Each of a test stand's two lifting columns needs a foot that spreads its load on a concrete floor. Datum: the lift screw's axis; x points away from the load, y sideways.

- Welded on top: two posts, 200 (x) by 120, at y ±170; two fork-lift tubes, x -265 to 495, y ±355 to ±535.
- Screwed on top: the screw's foot bearing, four M10 on a 100 mm circle at 45 degrees; a cable duct's strap, one M5 at x -353, y 622 or -622.
- Load: 64 kN down at x -280, and 8 kN m tipping it in y.
- Held by four M20 bonded anchors; must be levelled on an uneven floor.
- A guard comes down to 147 mm above the floor at x -212 to -283, lowest at y 0. A foot needs 120 mm there, preferably without a step.
- The finished column lies across a mill table 1,500 mm wide.
- Four a year.

The load presses 280 mm inboard of the screw, so the plate must reach past that line. It runs from x -365 to 565, and its inboard levelling screws stand at -315. The column therefore doesn't tip even before the anchors are tightened.

The levelling screws only set the column upright; they can't carry the load. The inboard two would take 64 x 805 / 840 = 61 kN, or 31 kN each. On the 200 mm² end of an M16 screw that is about 150 N/mm², where common floor concrete bears about 30. So once the column is level, the gap under the plate must be packed with non-shrink grout. Once that is hard, the levelling screws must be backed off, so that the plate bears on the grout alone; only then are the anchors tightened and the load put on.

It is S355, 20 mm thick, which welds well to the posts and gives the M10 and M16 threads full depth. Plasma cutting suits one flat outline at this volume. The length is 1,480 mm, so the column fits the 1,500 mm table.

An anchor hole of 24 mm sits near each corner, at y ±700, with an M16 levelling screw 55 mm beside it. The wide spacing also takes the tipping moment. The strap's M5 hole is made on both sides, so one plate serves either column.

A notch 215 mm deep and 600 wide leaves bare floor under the guard's lowest part: 147 mm of room, where the plate would leave 127 and a step.

The part in CadQuery (millimetres):

```python
"""Foot plate."""

import math
import cadquery as cq


def polar(radius, angle):
    return radius * math.cos(math.radians(angle)), radius * math.sin(math.radians(angle))


def bolt_circle(diameter, count, start=0):
    return [polar(diameter / 2, start + 360 * k / count) for k in range(count)]


FOOT_T, FOOT_IN, FOOT_OUT = 20, -365, 565
FOOT_Y = 740
NOTCH_X, NOTCH_Y = -150, 300  # leaves the floor free under the lowest part of the guard
ANCHORS = [(x, y) for x in (FOOT_IN + 50, FOOT_OUT - 40) for y in (-700, 700)]
ANCHOR_HOLE = 24
JACKS = [(x, y) for x in (FOOT_IN + 50, FOOT_OUT - 40) for y in (-645, 645)]
FLOOR_Y = 590
STRAP_Y = 32
STRAP_LAP = 24
STRAP_SCREWS = [(FOOT_IN + STRAP_LAP / 2, s * (FLOOR_Y + STRAP_Y)) for s in (-1, 1)]
STEADY_SCREWS = bolt_circle(100, 4, 45)

half = [(FOOT_OUT, FOOT_Y), (FOOT_IN, FOOT_Y), (FOOT_IN, NOTCH_Y), (NOTCH_X, NOTCH_Y)]
foot = (
    cq.Workplane("XY")
    .polyline(half + [(x, -y) for x, y in reversed(half)])
    .close()
    .extrude(FOOT_T)
    .edges("|Z")
    .fillet(20)
    .faces(">Z")
    .workplane(origin=(0, 0, FOOT_T))
    .pushPoints(ANCHORS)
    .hole(ANCHOR_HOLE)
    .pushPoints(JACKS)
    .hole(16)
    .pushPoints(STEADY_SCREWS)
    .hole(10)
    .pushPoints(STRAP_SCREWS)
    .hole(5)
)

result = foot
```
